A robot's work table rides on four rail blocks, with a fixed sheet cover passing between the blocks and the table. The saddle is the plate below that cover.

Datum: the centre between the blocks, at their top faces; y runs to the rear.
- Blocks at x ±50, y ±55, each 32 wide; M3 threads 25 apart in x, 20 in y. The right pair must be located sideways.
- Nut bracket: 0.5 below datum, made up by a 0.5 shim at each screw; M5 threads at x = 0, y = 9 and -5.5.
- Table: two feet, from x = 88.5 to 100 at each side, 190 long; six M4 screws and two 4 mm dowels.
- Cover: underside 13 above datum. Its skirts, 1.5 thick at x ±73.25, hang to 4 above datum.
- Cover posts, 7 across flats, reach x ±55, y -95.7 at a hard stop.
- Load: 10 kg of work, up to 144 off centre, and 3 kg of table.
- 300 a year.

Everything has to fit in the 13 mm between blocks and cover, so the saddle is a flat plate, 200 x 190 x 7, milled from 6061. Seven millimetres give the table's M4 screws a full thread and leave 6 mm under the cover.

The skirts hang lower than the plate's top. Two grooves 5 wide and 4.5 deep let them through, with 1.5 mm below them. That leaves 2.5 mm of plate, over the full 190 length. With the work at its furthest out, one foot carries about 140 N, 23.5 mm from the groove's inner edge: 3,300 N mm / 198 mm³ = 17 MPa.

Two 4 mm pins at x = 32 lie against the inner sides of the right blocks. The left blocks follow their own rail. Scallops 4 deep in the front edge clear the posts at a hard stop.

The model, in build123d:

```python
"""Saddle. Rides on the four Y blocks, under the cover; two pins lie against the right pair. Grooves pass the cover's skirts, scallops clear its front standoffs. The datum, at the blocks' top faces, lies at z = 96"""

import math
from dataclasses import dataclass
from types import SimpleNamespace as Sizes
from build123d import *

XY_STROKE = 300
TABLE_Y, TABLE_AHEAD = 155, 10  # middle of the table; stroke left toward the front
Y_HOME = TABLE_Y - TABLE_AHEAD + XY_STROKE
Y_RAIL = Sizes(w=15, h=10, length=456, pitch=40, count=12, sink=4.5, top=16, gap=4, block=(42.1, 32), steel=26.7, holes=(20, 25), deep=4)
Y_GAUGE = 100
Y_BLOCKS = 110
Y_SEAT_Z = 80
BUMPER_H = 9
OVERRUN = 1
HOME_GAP = BUMPER_H + OVERRUN  # from the housing to the nut bracket, at home
NECK_XS = (-11, 3.5)
Y_DRIVE_Y = 453
SADDLE_W, SADDLE_D, SADDLE_T = 200, 190, 7
SADDLE_Z = Y_SEAT_Z + Y_RAIL.top
TUNNEL_W = 177
TABLE_SCREW_PITCH = 80
TABLE_DOWEL_Y = 40
Y_COVER_W = 148
Y_COVER_T = 1.5
SKIRT_GROOVE = (5, 4.5)
Y_COVER_POST_X = 55
POST_SCALLOP = (6.5, 4)
PIN_D = 4
COARSE = {3: 0.5, 4: 0.7, 5: 0.8, 6: 1, 8: 1.25}
CLEAR = {3: 3.4, 4: 4.5, 5: 5.5, 8: 9}
HEAD_ROOM = {3: 6, 4: 8, 5: 10, 8: 15}
POINT = math.tan(math.radians(31))  # a drill's point, as a share of its radius
DOWEL_FIT = 0.02  # under size where the pin is pressed in, over size where it locates
SLOT_PLAY = 0.5  # each way, along the slot for a second dowel


@dataclass(frozen=True)
class Holes:
    """Like holes, entered from one side. points are the two coordinates across that side's axis, in the order x, y, z."""

    name: str
    side: str
    level: float
    points: list
    d: float
    depth: float
    blind: bool = False
    thread: tuple = ()  # diameter, pitch, depth
    sink: tuple = ()  # counterbore: diameter, depth
    reamed: bool = False
    cone: float = 0  # countersink

    @property
    def way(self):
        return Vector(*((self.side[1] == a) * int(self.side[0] + "1") for a in "XYZ"))

    def mouths(self, below=0):
        k = "XYZ".index(self.side[1])
        return [Vector(*p[:k], self.level, *p[k:]) - self.way * below for p in self.points]

    def places(self, below=0):
        return [Plane(p, z_dir=self.way).location for p in self.mouths(below)]

    def seats(self):
        """Where the heads of its screws bear."""
        return self.places(self.sink[1] if self.sink else 0)

    def slots(self):
        """The second dowel hole of each pair is drawn out in line with the first, to take up an error in their distance: the ends of its middle line."""
        pairs = [(Vector(a), Vector(b)) for a, b in zip(self.points[::2], self.points[1::2])]
        return [[tuple(b + (b - a).normalized() * s * SLOT_PLAY)[:2] for s in (-1, 1)] for a, b in pairs]

    def backs(self, beyond=0):
        """Where its nuts bear."""
        return [Plane(p, z_dir=-self.way).location for p in self.mouths(self.depth + beyond)]


def clearance(name, side, level, points, m, depth, sunk=0):
    return Holes(name, side, level, points, CLEAR[m], depth, sink=(HEAD_ROOM[m], sunk) if sunk else ())


def tapped(name, side, level, points, m, depth, blind=True, pitch=None):
    pitch = pitch or COARSE[m]
    return Holes(name, side, level, points, round((m - pitch) * 10 + 0.01) / 10, depth + blind * math.ceil(3 * pitch), blind, (m, pitch, depth))


def dowel_holes(name, side, level, points, d, depth, blind=True, tight=True):
    return Holes(name, side, level, points, round(d - DOWEL_FIT if tight else d + DOWEL_FIT, 2), depth, blind, reamed=True)


def cut_holes(*groups):
    """Takes the holes out of the part that is being built."""
    for h in groups:
        r = h.d / 2
        if h.thread:
            wall = [(h.thread[0] / 2, 0), (h.thread[0] / 2, -h.thread[2])] + [(r, -h.thread[2]), (r, -h.depth)] * (h.depth > h.thread[2])
        elif h.sink:
            wall = [(h.sink[0] / 2, 0), (h.sink[0] / 2, -h.sink[1]), (r, -h.sink[1]), (r, -h.depth)]
        elif h.cone:
            wall = [(h.cone / 2, 0), (r, r - h.cone / 2), (r, -h.depth)]
        elif h.reamed:
            wall = [(r + 0.3, 0), (r, -0.3), (r, -h.depth)]
        else:
            wall = [(r, 0), (r, -h.depth)]
        with Locations(*h.places()):
            add(turned([(0, 0), *wall, (0, -h.depth - h.blind * r * POINT)]), mode=Mode.SUBTRACT)


def turned(profile):
    """The solid that (radius, z) points give about z."""
    return Solid.revolve(Face(Wire.make_polygon([(r, 0, z) for r, z in profile])), 360, Axis.Z)


def grid(dx, dy, x=0, y=0):
    return [(x + i * dx / 2, y + j * dy / 2) for i in ((-1, 1) if dx else (0,)) for j in ((-1, 1) if dy else (0,))]


def row(pitch, count, middle=0):
    return [middle + (k - (count - 1) / 2) * pitch for k in range(count)]


def plan(z):
    return Plane.XY.offset(z)


Y_NUT_AT = HOME_GAP + Y_HOME - TABLE_Y


def block_points(rail, along, gauge):
    """The tapped holes of the blocks, as (along, across)."""
    return [p for a, b in grid(along, gauge) for p in grid(*rail.holes, a, b)]


TABLE_FOOT_X = (SADDLE_W + TUNNEL_W) / 4
TABLE_SCREWS = [(x, y) for x in (-TABLE_FOOT_X, TABLE_FOOT_X) for y in row(TABLE_SCREW_PITCH, 3)]
TABLE_DOWELS = [(-TABLE_FOOT_X, -TABLE_DOWEL_Y), (TABLE_FOOT_X, TABLE_DOWEL_Y)]
SADDLE_TOP = SADDLE_Z + SADDLE_T
SKIRT_XS = row(Y_COVER_W - Y_COVER_T, 2)
SADDLE = Sizes(
    blocks=clearance("block screws", "+Z", SADDLE_TOP, [(x, y) for y, x in block_points(Y_RAIL, Y_BLOCKS, Y_GAUGE)], 3, SADDLE_T),
    neck=clearance("nut bracket screws", "+Z", SADDLE_TOP, [(0, Y_DRIVE_Y - Y_NUT_AT - x - TABLE_Y) for x in NECK_XS], 5, SADDLE_T),
    edge=dowel_holes("reference pins", "+Z", SADDLE_TOP, grid(0, Y_BLOCKS, (Y_GAUGE - Y_RAIL.block[1] - PIN_D) / 2), PIN_D, SADDLE_T, blind=False),
    table=tapped("table screws", "+Z", SADDLE_TOP, TABLE_SCREWS, 4, SADDLE_T, blind=False),
    dowels=dowel_holes("table dowels", "+Z", SADDLE_TOP, TABLE_DOWELS, 4, SADDLE_T, blind=False))

radius, deep = POST_SCALLOP
with BuildPart() as saddle:
    with BuildSketch(plan(SADDLE_Z)):
        Rectangle(SADDLE_W, SADDLE_D)
        with Locations(*grid(2 * Y_COVER_POST_X, 0, 0, deep - radius - SADDLE_D / 2)):
            Circle(radius, mode=Mode.SUBTRACT)
    extrude(amount=SADDLE_T)
    with BuildSketch(plan(SADDLE_TOP)):
        with Locations(*[(x, 0) for x in SKIRT_XS]):
            Rectangle(SKIRT_GROOVE[0], SADDLE_D)
    extrude(amount=-SKIRT_GROOVE[1], mode=Mode.SUBTRACT)
    cut_holes(*vars(SADDLE).values())

result = saddle.part
```
